- Links the first and second motor of a drone's camera gimbal.
- Datum: the camera's centre, where all axes meet; y forward, z up.
- Yaw motor above: 28 mm across, its turning face looks down at z = 36, centred on x = 0, y = 0.
- Roll motor behind: 28 mm across, its fixed face looks back at y = -46, centred on x = 0, z = 0.
- Each motor takes two M3 screws, 9 mm each side of its centre along x. Leads run through the hollow shafts and need a 10 mm hole at both centres.
- Carries about 180 g and turns ±150°; the motors give 0.1 N m at most.
- Keep 30 mm round the datum free, where the camera turns.
- 100 a year.

Two faces at right angles call for a bent angle. One strip of 2 mm 5052-H32, as wide as the motors at 28 mm, lies flat on both faces and stays 34 mm from the camera's centre, so the camera turns freely.

The legs follow from the motors: 62 mm along y and 50 mm down, each ending flush with its motor's edge. The camera and pitch motor hang about 46 mm in front of the rear leg; with the roll motor and the next arm they bend it with some 63 N mm, and the pitch motor's torque can add 100 N mm. Across the holes only 11 mm of width is left, and the stress there is still only about 22 MPa. The thickness is therefore for stiffness and handling.

The holes are cut in the flat: two of 3.4 mm and one of 10 mm on each leg. 5052 takes the 3 mm inside bend without cracking. Laser cutting and one bend need no special tool. The arm is then anodised.

CAD program (CadQuery, mm):

```python
"""Yaw arm. The datum, the camera's centre, lies at x = 0, y = 182, z = -67 here; y is forward and z up."""

import cadquery as cq

CLEAR = {3: 3.4, 4: 4.5, 5: 5.5, 6: 6.6, 8: 9}  # clearance holes
DAMPER_H = 15
SHEET_T, BEND_R = 2, 3
GIMBAL_Y = 182
GIMBAL_Z = -67
GIMBAL_MOTOR, GIMBAL_SCREW, GIMBAL_WAY = (28, 14), 9, 10
GIMBAL_BACK = 46
YAW_Z = -DAMPER_H - SHEET_T


def motor_holes(body, plane, origin):
    """Two screws and the lead of a gimbal motor."""
    return (
        body.copyWorkplane(cq.Workplane(plane, origin=origin))
        .pushPoints([(k * GIMBAL_SCREW, 0) for k in (1, -1)])
        .hole(CLEAR[3])
        .pushPoints([(0, 0)])
        .hole(GIMBAL_WAY)
    )


YAW_ARM_Z = YAW_Z - GIMBAL_MOTOR[1]
ROLL_Y = GIMBAL_Y - GIMBAL_BACK


def make_yaw_arm():
    r, t = GIMBAL_MOTOR[0] / 2, SHEET_T
    back, front, bottom = ROLL_Y - t, GIMBAL_Y + r, GIMBAL_Z - r
    arm = (
        cq.Workplane("YZ")
        .polyline([
            (back, YAW_ARM_Z),
            (back, bottom),
            (ROLL_Y, bottom),
            (ROLL_Y, YAW_ARM_Z - t),
            (front, YAW_ARM_Z - t),
            (front, YAW_ARM_Z),
        ])
        .close()
        .extrude(r, both=True)
        .edges(cq.selectors.NearestToPointSelector((0, ROLL_Y, YAW_ARM_Z - t)))
        .fillet(BEND_R)
        .edges(cq.selectors.NearestToPointSelector((0, back, YAW_ARM_Z)))
        .fillet(BEND_R + t)
    )
    arm = motor_holes(arm, "XY", (0, GIMBAL_Y, YAW_ARM_Z))
    return motor_holes(arm, "XZ", (0, back, GIMBAL_Z))


result = make_yaw_arm()
```
